- Top cover of a small classroom robot car; 50,000 a year.
- Datum: floor, axle, centre line.
- Circuit board: top at 16.5 mm, M3 threads at ±27.5 (44.2 ahead) and ±25.7 (17 ahead). The lower cover's rim is at 15.7 mm.
- Through the top: a card socket 57 x 6 mm (27 ahead, top at 27 mm) and an upright sensor board 45.2 x 1.4 mm (front face 41.8 ahead, lower edge at 26.1 mm), with pins 36.4 ahead and cans to 53.6, 27.7 up.
- Looking forward: 5 mm lamps at ±20.6, 19.4 up, and an infrared receiver 55.2 ahead, from 18 to 25 up.
- Pin headers, 2 x 3, at ±37.4 (30.2 ahead) stay open from above. A buzzer 33.8 to the left (40.5 ahead) needs a sound hole.
- Gearboxes 12 wide and 10 high lie on the board at the axle and reach ±30. Wheels of 21.5 mm radius start at ±31.
- A 52.6 x 37 mm battery holder with slots in its floor sits on top on 1.5 mm foam tape, centred 2.6 ahead; its leads go inside.
- Switch and plug at the tail.
- Survives a 0.75 m fall of a 152 g car. Tools open straight, without side cores.

ABS takes knocks and moulds cleanly at this volume. Walls are 1.4 mm and the roof 1.5 mm, with 2.5° draft on the skirt. The wings outside the pin headers are solid, 2.7 mm thick at the bottom edge, where they clear the circuit board, and reach 12.7 mm back from the shoulder. The inner corner at each wing's root has a 1 mm radius, because ABS is prone to crack at a sharp one in a fall. The radius leaves 0.6 mm to the pin header.

With no side cores allowed, the lamp, gearbox and tail windows all run down to the bottom edge, and every other opening faces up. The straight part of each lamp window is 6.05 mm wide at its top, under a 6 mm arch. At 5.85 mm it would neck in by 0.05 mm a side just below the arch and catch on the core. The card slot is 58.2 x 6.6 mm, which leaves 0.6 mm at each end of the socket and 0.3 mm along each side. A collar under it stiffens the deck where it is cut nearly across. A notch behind the slot passes the battery plug and leads.

Four 5.6 mm bosses stand on the board at its threads, so the screws clamp down through the bosses and don't bend the roof. The rear deck is flat at 31.8 mm for the holder. Two keys locate the holder, and low ribs guide its leads. The bottom edge is at 15.9 mm, 0.2 mm above the lower cover, so the bosses seat first.

The part in CadQuery (millimetres):

```python
"""Upper shell. The floor is z = 0, the axle lies along x at y = 0, the nose points to -y, and +x is the car's left."""

import math
import cadquery as cq

SIDES = (1, -1)
TYRE_R = 21.5
AXLE_Z = TYRE_R
MOTOR_W, MOTOR_H = 12, 10
BOARD_T = 1.6
BOARD_TOP = AXLE_Z - MOTOR_H / 2  # the motors lie on it
BOARD_Z = BOARD_TOP - BOARD_T
BOARD_CORNERS = ((21, -60.5, 6), (40.4, -41.1, 3), (40.4, -24.2, 1), (29.8, -24.2, 1), (29.8, 15, 2))  # x, y, radius
BOARD_PLAY = 0.3
FRONT_SCREW, DECK_SCREW = (27.5, -44.2), (25.7, -17)
M3_CLEAR = 3.4
SINK_HEAD_D = 5.6  # DIN 965 M3
CARD_Y = -27
LAMP_X = 20.6
WALL, ROOF, DRAFT = 1.4, 1.5, 2.5
SEAM_Z, SEAM_GAP = 15.9, 0.2
NOSE_Y, HALF_W, BODY_W, WING_Y = -61, 43.4, 30, -22.5
TAIL_Y = 17.2
NOSE_CORNERS = ((24.5, NOSE_Y, 15), (HALF_W, -42.1, 6))  # x, y, radius
POCKET_X, POCKET_Y, WING_X, WING_R, WING_STEP = 32.9, -35.2, 40.5, 5, 0.6
WING_ROOT_R = 1  # a sharp corner there would be prone to crack in a fall
WAIST_CORNERS = ((POCKET_X, -26.5, 5), (BODY_W, -21.7, 5), (BODY_W, TAIL_Y, 4))
DECK_Z, REAR_DECK_Z, STEP_Y, STEP_R, TAIL_R = 29.8, 31.8, -22, 0.7, 2
SCOOP_W = 48
SCOOP_ROWS = ((-19, 0.2), (-34, 1.7), (-49, 4.3), (-64, 6.5))  # y, depth on the centre line
BEVEL_ROWS = (  # lower edge on the skirt, upper edge at the deck's step
    ((0, -60.8, 22.8), (0, -56.3, 24)),
    ((11, -60.8, 23.3), (10, -56.1, 24.7)),
    ((21, -60.3, 24.6), (19, -55.2, 26.2)),
    ((28, -57, 25.5), (26, -53.1, 27.6)),
    ((35, -50.1, 26.2), (33, -48.6, 28.8)),
    ((40.4, -44.7, 26.5), (39, -43.6, 29.3)),
    ((42.9, -39.3, 26.8), (41.9, -38.9, 29.4)),
    ((43, -33, 27.9), (42.4, -33, 29.4)),
    ((43, -26.5, 28.1), (42.4, -26.5, 29.4)),
    ((43, -20, 28.1), (42.4, -20, 29.4)),
)
RING_D, RING_Z = 7.8, 29.5
DECK_SCREW_Z = REAR_DECK_Z + 0.3
BOSS_D = 5.6
COLLAR_WALL, COLLAR_Z = 1, 26.2
SLOT_SIZE, SLOT_R, SLOT_LEAD_IN = (58.2, 6.6), 2, 0.8
SLOT_DRAFT = 3  # the mould halves shut on each other behind the collar
LEAD_NOTCH_W, LEAD_NOTCH_Y = 9, -11.5
LEAD_CHANNEL_Y, LEAD_CHANNEL_X = -16.5, 17.5  # the leads' ways round the tape
LEAD_CHANNEL_W, LEAD_RIB, LEAD_RIB_H = 1.2, 0.9, 1.2
LEDGE_W, LEDGE_H, PANEL_W, PANEL_R = 1.3, 0.5, 28.7, 2  # fine step round the rear deck
HOLDER_KEY, HOLDER_KEY_PLAY = (2.4, 1.3, 2.4), 0.15  # two keys stand in the inner ends of the slots in the holder's floor
EYE_NOTCH_W, EYE_NOTCH_Y, EYE_SILL_Z, EYE_HOLE_W, EYE_HOLE_Y = 8.2, -52, 19.8, 7.2, -59.5
EYE_FLARE_Z, EYE_FLARE_TILT = 23.4, 13
LAMP_WINDOW_W, LAMP_WINDOW_Z = 6, 19
TAIL_WINDOW = (25, 7)
SOUND_HOLE_D, SOUND_HOLE_AT = 2.2, (33.8, -40.5)
WINDOW_PLAY = 0.5
SONAR_Y = -41.8
SONAR_BOARD = (45.2, 20, 1.4)
SONAR_PIN_BACK = 5.4
HOLDER_Y = -2.6
HOLDER_L = 52.6
HOLDER_END = 1.5
HOLDER_IN = HOLDER_L / 2 - HOLDER_END
HOLDER_SLOT = (5, 1.6)  # in the floor, under the springs and the plus tag
CELL_PITCH = 11.6
LINK_SPRINGS = ((1, -1), (-1, 0))  # end and cell of the two holder slots that take the keys
LEAD_D = 1


def pair(x, y):
    """A place on the left and its mirror image."""
    return [(side * x, y) for side in SIDES]


def rounded(corners):
    """A closed outline from its corners (x, y, radius)."""
    face = cq.Face.makeFromWires(cq.Wire.makePolygon([cq.Vector(x, y) for x, y, _ in corners], close=True))
    for x, y, r in corners:
        if r:
            corner = min(face.Vertices(), key=lambda v: (v.Center() - cq.Vector(x, y)).Length)
            face = face.fillet2D(r, [corner])
    return face.outerWire()


def plan(corners):
    """A symmetric outline from the corners (x, y, radius) of its left half."""
    return rounded([*corners, *((-x, y, r) for x, y, r in reversed(corners) if x)])


def rounded_rect(width, depth, r, back_y):
    """A rounded rectangle on the centre line, with its rear edge at back_y."""
    return plan(((width / 2, back_y - depth, r), (width / 2, back_y, r)))


def inset(outline, by):
    return outline.offset2D(-by, "intersection")[0]


def prism(outline, z, height, taper=0):
    """The outline raised from the level z. It widens upwards, with sharp corners kept, if the taper is negative."""
    base = outline.moved(cq.Location((0, 0, z)))
    if taper < 0:
        top = inset(base, height * math.tan(math.radians(taper))).moved(cq.Location((0, 0, height)))
        return cq.Workplane(obj=cq.Solid.makeLoft([base, top], True))
    return cq.Workplane(obj=base).toPending().extrude(height, taper=taper)


def cones(places, top, height, low_r, high_r):
    """Upright cones that hang from the level top."""
    cone = cq.Solid.makeCone(low_r, high_r, height)
    return (
        cq.Workplane("XY", origin=(0, 0, top - height))
        .pushPoints(places)
        .eachpoint(lambda loc: cone.moved(loc))
    )


def across(y):
    """A workplane square to y, with x to the right and z up."""
    return cq.Workplane("XZ", origin=(0, y, 0))


def trapezoid(x, low, width, height, angle):
    """The corners of a trapezoid that stands on the level low."""
    lean = height / math.tan(math.radians(angle))
    return [
        (x - width / 2, low),
        (x + width / 2, low),
        (x + width / 2 - lean, low + height),
        (x - width / 2 + lean, low + height),
    ]


SONAR_SOCKET_Y = SONAR_Y + SONAR_PIN_BACK


def board_room():
    """What both shells leave free round the board, whose edge shows across the nose and beside the wheels."""
    height = BOARD_T + 1
    z = BOARD_TOP + SEAM_GAP - height
    nose = cq.Workplane("XY", origin=(0, NOSE_Y, z)).box(2 * LAMP_X, 2 * WALL, height, centered=(True, True, False))
    rear = cq.Workplane("XY", origin=(0, WING_Y - 2, z)).box(
        2 * POCKET_X, BOARD_CORNERS[-1][1] - WING_Y + 2 + BOARD_PLAY, height, centered=(True, False, False)
    )
    return prism(inset(plan(BOARD_CORNERS), -BOARD_PLAY), z, height).union(nose).union(rear)


def deck_block(drop):
    """All that lies under the two decks. The front one is scooped towards the nose."""
    sections = []
    for y, depth in SCOOP_ROWS:
        top = [(SCOOP_W * k / 3, DECK_Z - drop - 3.2 * depth * (k == 0)) for k in range(-3, 4)]
        sections.append(across(y).bezier(top).lineTo(SCOOP_W, 0).lineTo(-SCOOP_W, 0).close().val())
    top_z, step_y, tail_y = REAR_DECK_Z - (drop or LEDGE_H), STEP_Y + drop, TAIL_Y - drop - 0.3
    rear = (
        cq.Workplane("YZ", origin=(-POCKET_X - 1, 0, 0))
        .polyline([(step_y - 2, 1), (tail_y + 3, 1), (tail_y, top_z), (step_y, top_z)])
        .close()
        .extrude(2 * (POCKET_X + 1))
        .edges("|X").edges(">Z").edges("<Y")
        .fillet(STEP_R)
        .edges("|X").edges(">Z").edges(">Y")
        .fillet(TAIL_R - drop / 2)
    )
    return cq.Workplane(obj=cq.Solid.makeLoft(sections)).union(rear)


def bevel_cutter(wall):
    """The broad bevel round the front deck: widest at the nose, a fine ledge along the wings."""
    rows = [*[[(-x, y, z) for x, y, z in r] for r in BEVEL_ROWS[:0:-1]], *BEVEL_ROWS]
    sections = []
    for low, high in rows:
        rise = cq.Vector(*high) - cq.Vector(*low)
        inward = cq.Vector(rise.x, rise.y).normalized()
        shift = (inward * 0.7 - cq.Vector(0, 0, 0.9)) * wall
        foot, head = cq.Vector(*low) - rise * 0.6 + shift, cq.Vector(*high) + rise * 0.4 + shift
        corners = [foot, head, head + inward + cq.Vector(0, 0, 9), foot - inward * 3 + cq.Vector(0, 0, 12)]
        sections.append(cq.Wire.makePolygon(corners, close=True))
    return cq.Workplane(obj=cq.Solid.makeLoft(sections))


def deck_panel():
    """The front deck inside its fine step."""
    line = [high[:2] for _, high in BEVEL_ROWS]
    return (
        cq.Workplane("XY")
        .spline([*[(-x, y) for x, y in line[:0:-1]], *line])
        .lineTo(line[-1][0], 0)
        .lineTo(-line[-1][0], 0)
        .close()
        .extrude(2 * DECK_Z)
    )


def beside(way, by):
    """The corners (x, y, radius) of the line that runs at this distance to the left of a lead's way."""
    points = [cq.Vector(*p) for p in way]
    runs = [(b - a).normalized() for a, b in zip(points, points[1:])]
    corners = []
    for point, a, b in zip(points, [runs[0], *runs], [*runs, runs[-1]]):
        shift = by / (1 + a.dot(b))
        turn = a.cross(b).z
        radius = 0 if abs(turn) < 1e-6 else 3 * LEAD_D + (by if turn < 0 else -by)
        corners.append((point.x - (a.y + b.y) * shift, point.y + (a.x + b.x) * shift, radius))
    return corners


def lead_channels():
    """Two ribs along each battery lead keep it off the tape"""
    start, plus_y, minus_y = LEAD_NOTCH_W / 2 + 1, HOLDER_Y - CELL_PITCH, HOLDER_Y + CELL_PITCH
    ways = (
        ((-start, LEAD_CHANNEL_Y), (-11, LEAD_CHANNEL_Y), (-16, plus_y), (-20, plus_y)),
        ((start, LEAD_CHANNEL_Y), (LEAD_CHANNEL_X, LEAD_CHANNEL_Y), (LEAD_CHANNEL_X, minus_y - 4)),
    )
    ribs = []
    for way in ways:
        for right in (-LEAD_CHANNEL_W / 2 - LEAD_RIB, LEAD_CHANNEL_W / 2):
            outline = rounded([*beside(way, right), *reversed(beside(way, right + LEAD_RIB))])
            ribs.append(prism(outline, REAR_DECK_Z, LEAD_RIB_H, 2))
    return ribs


def wing_end(x, half_width, step):
    """What is cut away above and behind a wing's round end."""
    corner = cq.Workplane(
        "YZ", origin=(x - half_width, WING_Y - WING_R - step, DECK_Z - WING_R - step + 0.1)
    )
    block = corner.rect(2 * WING_R, 2 * WING_R, centered=False).extrude(2 * half_width)
    return block.cut(corner.circle(WING_R).extrude(2 * half_width))


def upper_skin():
    wings = ((HALF_W, WING_Y, 0.8), (WING_X, WING_Y, 0.8), (WING_X, POCKET_Y, WING_ROOT_R), (POCKET_X, POCKET_Y, 0))
    skin = (
        prism(plan((*NOSE_CORNERS, *wings, *WAIST_CORNERS)), SEAM_Z, REAR_DECK_Z - SEAM_Z + 1, DRAFT)
        .intersect(deck_block(0))
        .cut(bevel_cutter(0).cut(deck_panel()))
    )
    for side in SIDES:
        # The wings are rounded off towards the tyres
        skin = skin.cut(wing_end(side * (WING_X + HALF_W) / 2, 3, 0))
        # The deck's fine step runs on round their ends
        step_x = side * (BEVEL_ROWS[-1][1][0] + 0.9)
        below = (
            cq.Workplane("YZ", origin=(step_x - 1, WING_Y - WING_STEP, DECK_Z - WING_R - WING_STEP + 0.1))
            .polyline([(0, 0), (2 * WING_STEP, -WING_R * 2), (2 * WING_STEP, 0)])
            .close()
            .extrude(2)
        )
        skin = skin.cut(wing_end(step_x, 1, WING_STEP)).cut(below)
    # The rear deck's panel, inside its fine step
    panel = plan(((PANEL_W, STEP_Y + LEDGE_W, PANEL_R), (PANEL_W, TAIL_Y - TAIL_R - 0.5, PANEL_R + 1)))
    skin = skin.union(prism(panel, REAR_DECK_Z - LEDGE_H, LEDGE_H, 15))
    for rib in lead_channels():
        skin = skin.union(rib)
    key_x = HOLDER_IN - HOLDER_SLOT[0] + HOLDER_KEY_PLAY + HOLDER_KEY[0] / 2
    key = (
        prism(rounded_rect(*HOLDER_KEY[:2], 0.5, HOLDER_KEY[1] / 2), REAR_DECK_Z, HOLDER_KEY[2], 2)
        .faces(">Z")
        .edges()
        .chamfer(0.25)
    )
    for side, cell in LINK_SPRINGS:
        skin = skin.union(key.translate((side * key_x, HOLDER_Y + cell * CELL_PITCH, 0)))
    # Level rings under the front screws
    ring_r = RING_D / 2 - 0.3
    return skin.union(cones(pair(*FRONT_SCREW), RING_Z, ROOF, ring_r + ROOF * math.tan(math.radians(20)), ring_r))


def slot_plan():
    """The micro:bit's slot, with the notch behind it that the battery's plug and leads pass through."""
    w, d = SLOT_SIZE[0] / 2, SLOT_SIZE[1] / 2
    notch = LEAD_NOTCH_W / 2
    return plan(((w, CARD_Y - d, SLOT_R), (w, CARD_Y + d, SLOT_R), (notch, CARD_Y + d, 1.5), (notch, LEAD_NOTCH_Y, 1)))


def upper_room():
    """The hollow under the upper shell, with the windows that are open to the seam."""
    shoulder = ((HALF_W, POCKET_Y, 0), (POCKET_X, POCKET_Y, 0))
    outline = inset(plan((*NOSE_CORNERS, *shoulder, *WAIST_CORNERS)), WALL)
    room = (
        prism(outline, SEAM_Z - 1, REAR_DECK_Z - SEAM_Z + 1, DRAFT)
        .intersect(deck_block(ROOF))
        .cut(bevel_cutter(WALL))
        .union(board_room())
    )
    # Screw bosses stand on the board
    boss_h = REAR_DECK_Z - BOARD_TOP
    boss_top_r = BOSS_D / 2 + boss_h * math.tan(math.radians(1))
    room = room.cut(cones([*pair(*FRONT_SCREW), *pair(*DECK_SCREW)], REAR_DECK_Z, boss_h, BOSS_D / 2, boss_top_r))
    # Collars stiffen the slot and line the receiver's notch
    collar_d, collar_w = SLOT_SIZE[1] / 2 + COLLAR_WALL, LEAD_NOTCH_W / 2 + COLLAR_WALL
    collar = plan((
        (POCKET_X, CARD_Y - collar_d, 0),
        (POCKET_X, CARD_Y + collar_d, 0),
        (collar_w, CARD_Y + collar_d, 0),
        (collar_w, LEAD_CHANNEL_Y, 0),  # open at the rear, for the leads' slack
    ))
    room = room.cut(prism(collar, COLLAR_Z, REAR_DECK_Z - COLLAR_Z, -SLOT_DRAFT))
    eye_collar = rounded_rect(EYE_NOTCH_W + 2 * COLLAR_WALL, 15, 2.6, EYE_NOTCH_Y + COLLAR_WALL)
    room = room.cut(prism(eye_collar, EYE_SILL_Z - WALL, DECK_Z - EYE_SILL_Z, -1))
    # Arched lamp windows
    for x, z in pair(LAMP_X, LAMP_WINDOW_Z):
        arch = across(NOSE_Y - 1).center(x, z).circle(LAMP_WINDOW_W / 2).extrude(-6)
        # at its top no narrower than the arch, to clear the core
        foot = across(NOSE_Y - 1).polyline(trapezoid(x, z - 5, LAMP_WINDOW_W + 0.4, 5, 88)).close().extrude(-6)
        room = room.union(arch).union(foot)
    # Notches for the gearboxes
    gearboxes = (
        cq.Workplane("YZ", origin=(-BODY_W - 1, 0, 0))
        .polyline(trapezoid(0, BOARD_TOP + WINDOW_PLAY - 2, MOTOR_W + 2, MOTOR_H + 2, 88))
        .close()
        .extrude(2 * (BODY_W + 1))
    )
    # Window for the power switch and the I2C plug
    tail = across(TAIL_Y + 1).polyline(trapezoid(0, BOARD_Z, *TAIL_WINDOW, 87)).close().extrude(4)
    return room.union(gearboxes).union(tail)


def upper_openings():
    """Slots and holes through the decks, all open upwards."""
    holes = prism(slot_plan(), COLLAR_Z - 0.5, REAR_DECK_Z - COLLAR_Z + 2, -SLOT_DRAFT)
    lead_in = rounded_rect(*SLOT_SIZE, SLOT_R, CARD_Y + SLOT_SIZE[1] / 2)
    holes = holes.union(prism(lead_in, DECK_Z - SLOT_LEAD_IN - 0.1, SLOT_LEAD_IN + 0.1, -40))
    # The ultrasonic board and its pins
    half, back = SONAR_BOARD[0] / 2 + BOARD_PLAY, SONAR_Y + SONAR_BOARD[2] + 1
    sonar = plan(((half, SONAR_Y - 0.2, 0), (half, back, 0), (6, back, 0), (6, SONAR_SOCKET_Y + 2, 0)))
    holes = holes.union(prism(sonar, EYE_SILL_Z + 3, DECK_Z - EYE_SILL_Z, -3))
    # The receiver's notch and the hole in its sill
    notch = rounded_rect(EYE_NOTCH_W, 14, 1.6, EYE_NOTCH_Y)
    holes = holes.union(prism(notch, EYE_SILL_Z, DECK_Z - EYE_SILL_Z, -3))
    flare = (
        prism(rounded_rect(EYE_NOTCH_W - 0.6, 12, 1.3, 0), 0, 2.6, -40)
        .rotate((0, 0, 0), (1, 0, 0), EYE_FLARE_TILT)
        .translate((0, EYE_NOTCH_Y - 0.3, EYE_FLARE_Z))
    )
    eye_hole = plan(((EYE_HOLE_W / 2, EYE_HOLE_Y, 3.2), (EYE_HOLE_W / 2, EYE_NOTCH_Y - 0.5, 1)))
    holes = holes.union(flare).union(prism(eye_hole, EYE_SILL_Z - WALL - 0.5, 2 * WALL, -1))
    holes = holes.union(cones([SOUND_HOLE_AT], DECK_Z + 1, 5, SOUND_HOLE_D / 2 - 0.1, SOUND_HOLE_D / 2))
    # Countersunk screw holes
    head_r = SINK_HEAD_D / 2 + 0.1
    for place, top in ((FRONT_SCREW, RING_Z), (DECK_SCREW, DECK_SCREW_Z)):
        places = pair(*place)
        heads = cq.Workplane("XY", origin=(0, 0, top - 0.3)).pushPoints(places).circle(head_r).extrude(0.6)
        holes = (
            holes.union(heads)
            .union(cones(places, top, top - BOARD_TOP + 0.3, M3_CLEAR / 2, M3_CLEAR / 2 + 0.15))
            .union(cones(places, top - 0.3, SINK_HEAD_D / 2 - 1.25, 1.35, head_r))
        )
    return holes


result = upper_skin().cut(upper_room()).cut(upper_openings())
```
